Needed: the housing at the end of a drone's arm, with the motor on top and its speed controller inside. Datum: where the arm's axis meets the rotor's; z runs up the rotor's axis.

- The arm is a 24.95 mm tube that ends 33 mm from the datum. It is glued, with a 3.2 mm rivet from above at 48 mm. The board's leads come through it, two of 3.8 mm and one of 1.8 mm.
- The motor stands on four sleeves at z 11.4, with M3 screws at radius 31 on the diagonals.
- A heat sink 58 mm across closes the underside at z -11, with M3 screws at the same radius. Toward the arm it is cut off straight, 25 mm from the datum. It carries a board 50 mm across, whose top is at z -8.9.
- The motor's plug, 12.2 × 24 × 5.4 mm when mated, must stay put and mated under vibration. The 4 mm shaft turns above it, down to z 11.3.
- Cooling air must pass between board and motor.
- Thrust 25 N, torque 0.5 N m, outdoors.
- 18,000 a year, and 6,000 more in a second colour.

Housing, tube socket, plug holder and air vents in one piece, at this volume, mean a moulding. PA6-GF30 is stiff enough for the motor and springy enough for a snap.

The body is a round cup, 61 mm across at the top, with a skirt about 2 mm thick and a 2 mm deck. A neck 29.5 mm outside takes 27 mm of tube; its bore is reamed after moulding. Bosses of 7.4 mm hold the M3 screws from both sides.

The plug snaps up under a bridge across the deck's vent, 3.5 mm below the shaft. Two fingers lie across its seam, and a stop at each end keeps its halves together. Each finger is 1 mm thick and bends 0.35 mm over 7.1 mm: 1.5 × 1 × 0.35 / 7.1² = 1% strain. Air passes through 21 slots in the skirt and the vent round the bridge.

The model, in CadQuery:

```python
"""Motor pod."""

import math
import cadquery as cq

DRAFT = 1  # mouldings, degrees
SEAT_DRAFT = 0.6  # moulded faces that guide or bear
SHUT_DRAFT = 3  # edges along which a mould's cavity shuts on its core
PILOT_3 = 2.45
RIVET_HOLE = 3.3
ARMS = 8
STEP = 360 / ARMS
TUBE_D = 25
SLEEVE_D = 29.5
CABLE_WAY = 18
MOTOR_X = 373
TUBE_END = MOTOR_X - 33
POD_R, POD_SKIRT_R, POD_IN_R, POD_TOP, POD_BOTTOM, POD_DECK, POD_VENT_R = 30.5, 29, 27, 11.4, -11, 2, 19
NECK_MOUTH, NECK_END, POD_RIVET = -60, -26, -48
POD_BOLT_R, POD_BOSS = 31, 7.4
LOUVRES, LOUVRE_STEP, LOUVRE_W, LOUVRE_H = 7, 8.5, 2, 6
PAD_T = 0.5
ESC_T = 1.6
ESC_Z = POD_BOTTOM + PAD_T
PHASE_PLUG = (12.2, 24, 5.4)
PHASE_PLUG_AT = (0, -3, 5.1)
BRIDGE_W, BRIDGE_SPOKE, BRIDGE_WINDOW, SEAT_RIB, SEAT_PITCH, SEAT_STOP, SEAT_PLAY = 18, 5, (-8, 4.5), 1.2, 18, 1.2, 0.1
FINGER_W, FINGER_T, FINGER_BARB, FINGER_NOSE = 8, 1, 0.35, 1.6  # each finger is strained by 1% as the plug goes in
X = cq.Vector(1, 0, 0)
Z = cq.Vector(0, 0, 1)
SIDES = (1, -1)


def tan(degrees):
    return math.tan(math.radians(degrees))


def polar(r, degrees):
    return (r * math.cos(math.radians(degrees)), r * math.sin(math.radians(degrees)))


def rod(d, a, b, draft=0):
    """A round bar from a to b, which narrows toward b by its draft."""
    a, b = cq.Vector(a), cq.Vector(b)
    length = (b - a).Length
    if draft:
        return cq.Solid.makeCone(d / 2, d / 2 - length * tan(draft), length, a, b - a)
    return cq.Solid.makeCylinder(d / 2, length, a, b - a)


def turned(points):
    """An outline of (radius, z) revolved about z."""
    return cq.Workplane("XZ").polyline(points).close().revolve(360, (0, 0, 0), (0, 1, 0))


def flared(sketch, z, height, draft):
    """A sketch raised from z, which widens upward by its draft."""
    solids = []
    for face in sketch:
        foot = face.outerWire()
        head = foot.offset2D(height * tan(draft), "intersection")[0]
        solids.append(cq.Solid.makeLoft([foot.moved(cq.Location((0, 0, z))), head.moved(cq.Location((0, 0, z + height)))], True))
    return cq.Workplane(obj=cq.Compound.makeCompound(solids))


def drill(body, holes):
    for at, along, d, depth, mouth in holes:
        r, edge = d / 2, max(mouth, d) / 2
        cutter = turned([(0, -0.5), (edge, -0.5), *([(edge, 0), (r, edge - r)] if mouth else []), (r, depth), (0, depth + r / tan(59))])
        body = body.cut(cq.Workplane(obj=cutter.val().moved(cq.Plane(at, normal=along).location)))
    return body


DIAGONALS = [STEP + 90 * k for k in range(4)]
POD_BOLTS = [polar(POD_BOLT_R, a) for a in DIAGONALS]
POD_HOLES = [((NECK_MOUTH, 0, 0), X, TUBE_D, TUBE_END - MOTOR_X - NECK_MOUTH, TUBE_D + 1), ((POD_RIVET, 0, SLEEVE_D / 2), -Z, RIVET_HOLE, 4, 0)]
POD_CEILING = POD_TOP - POD_DECK


def pod_room():
    return turned([(0, POD_BOTTOM - 5), (POD_IN_R + 0.3, POD_BOTTOM - 5), (POD_IN_R - 0.2, POD_CEILING - 1), (POD_IN_R - 1.2, POD_CEILING), (0, POD_CEILING)])


PLUG_SEAT, PLUG_CATCH = PHASE_PLUG_AT[2] + PHASE_PLUG[2] / 2, PHASE_PLUG_AT[2] - PHASE_PLUG[2] / 2 - SEAT_PLAY
FINGER_X = PHASE_PLUG[0] / 2 + SEAT_PLAY


def finger_taper():
    """The fingers seen from the side: they narrow toward their tips."""
    y, root = PHASE_PLUG_AT[1], FINGER_W / 2
    tip = root - POD_CEILING * tan(SHUT_DRAFT)
    return (
        cq.Workplane("YZ")
        .polyline([(y - tip, 0), (y + tip, 0), (y + root, POD_CEILING), (y - root, POD_CEILING)])
        .close()
        .extrude(BRIDGE_W, both=True)
    )


def bridge_window():
    """Round the shaft's end, and down between the fingers to their barbs."""
    outline = (
        cq.Sketch()
        .push([(0, sum(BRIDGE_WINDOW) / 2)])
        .rect(2 * FINGER_X, BRIDGE_WINDOW[1] - BRIDGE_WINDOW[0])
        .reset()
        .vertices()
        .fillet(0.8)
    )
    limits = (
        cq.Workplane("XY", origin=(0, 0, POD_CEILING))
        .box(2 * BRIDGE_W, 2 * BRIDGE_W, POD_TOP + 1 - POD_CEILING, centered=(True, True, False))
        .union(finger_taper())
    )
    return flared(outline, PLUG_CATCH, POD_TOP + 1 - PLUG_CATCH, SEAT_DRAFT).intersect(limits)


def plug_fingers():
    """Each lies across the seam of the mated plug and catches both halves; the barb leads in at 30 degrees."""
    tip, barb = PLUG_CATCH - FINGER_NOSE, PHASE_PLUG[0] / 2 - FINGER_BARB
    side = [(barb, PLUG_CATCH), (barb + 0.02, PLUG_CATCH - 0.4), (barb + (FINGER_NOSE - 0.4) * tan(30), tip)]
    gap = (
        cq.Workplane("XZ")
        .polyline([*side, *[(-x, z) for x, z in reversed(side)]])
        .close()
        .extrude(2 * FINGER_W, both=True)
    )
    return (
        cq.Workplane("XY", origin=(0, PHASE_PLUG_AT[1], POD_CEILING))
        .rect(2 * (FINGER_X + FINGER_T) + 0.15, 2 * FINGER_W)
        .extrude(tip - POD_CEILING, taper=SEAT_DRAFT)
        .intersect(finger_taper())
        .cut(gap)
    )


def pod_moulding():
    pod = turned([(0, POD_BOTTOM), (POD_SKIRT_R, POD_BOTTOM), (POD_SKIRT_R + 0.2, 0), (POD_R, 0), (POD_R - 0.2, POD_TOP - 1), (POD_R - 1.2, POD_TOP), (0, POD_TOP)])
    pod = pod.union(rod(SLEEVE_D, X * NECK_MOUTH, X * NECK_END))
    for x, y in POD_BOLTS:
        for z in (POD_TOP, POD_BOTTOM):
            pod = pod.union(rod(POD_BOSS, (x, y, 0), (x, y, z), DRAFT))
    pod = pod.cut(pod_room())
    ribs = (  # ribs that hold the board down on its pad
        cq.Workplane("XY", origin=(0, 0, POD_CEILING))
        .polarArray(POD_IN_R - 1.2, STEP, 360, 4)
        .rect(5, 1.8)
        .extrude(ESC_Z + ESC_T - POD_CEILING, taper=SEAT_DRAFT)
    )
    pod = pod.union(ribs)
    plug_y, stop_y = PHASE_PLUG_AT[1], PHASE_PLUG[1] / 2 + SEAT_PLAY + SEAT_RIB / 2
    vent = (  # the bridge's two spokes lie under those of the motor's base
        cq.Sketch()
        .push([cq.Location((0, 0, 0), (0, 0, 1), STEP)])
        .circle(POD_VENT_R)
        .push([(0, plug_y + stop_y + SEAT_RIB - POD_VENT_R)])
        .rect(BRIDGE_W, 2 * POD_VENT_R, mode="s")
        .push([polar(POD_VENT_R, STEP)])
        .rect(POD_VENT_R, BRIDGE_SPOKE, angle=STEP, mode="s")
        .push([polar(POD_VENT_R, STEP + 90)])
        .rect(POD_VENT_R, BRIDGE_SPOKE, angle=STEP + 90, mode="s")
        .reset()
        .vertices()
        .fillet(0.8)
    )
    pod = pod.cut(flared(vent, POD_CEILING, POD_DECK, DRAFT))
    for y, z in ((SEAT_PITCH / 2, PLUG_SEAT), (stop_y, PLUG_SEAT - SEAT_STOP)):  # the ribs that the plug lies on, and its end stops
        seat = (
            cq.Workplane("XY", origin=(0, 0, POD_CEILING))
            .pushPoints([(0, plug_y + s * y) for s in SIDES])
            .rect(PHASE_PLUG[0], SEAT_RIB)
            .extrude(z - POD_CEILING, taper=DRAFT)
        )
        pod = pod.union(seat)
    pod = pod.union(plug_fingers()).cut(bridge_window())
    for middle in (-90, 0, 90):
        louvres = (
            cq.Workplane("XY", origin=(0, 0, POD_BOTTOM))
            .polarArray(POD_SKIRT_R - 1, middle - LOUVRE_STEP * (LOUVRES - 1) / 2, LOUVRE_STEP, LOUVRES, fill=False)
            .rect(5, LOUVRE_W)
            .extrude(LOUVRE_H, taper=2 * DRAFT)
        )
        pod = pod.cut(louvres)
    for x, y in POD_BOLTS:
        for z in (POD_TOP, POD_BOTTOM):
            pod = pod.cut(rod(PILOT_3 - 0.15, (x, y, 0), (x, y, z), -SEAT_DRAFT))
    return pod.cut(rod(CABLE_WAY - 1, X * (TUBE_END - MOTOR_X), X * (NECK_END + 2), DRAFT))


blank = pod_moulding()
holes = POD_HOLES

result = drill(blank, holes)
```
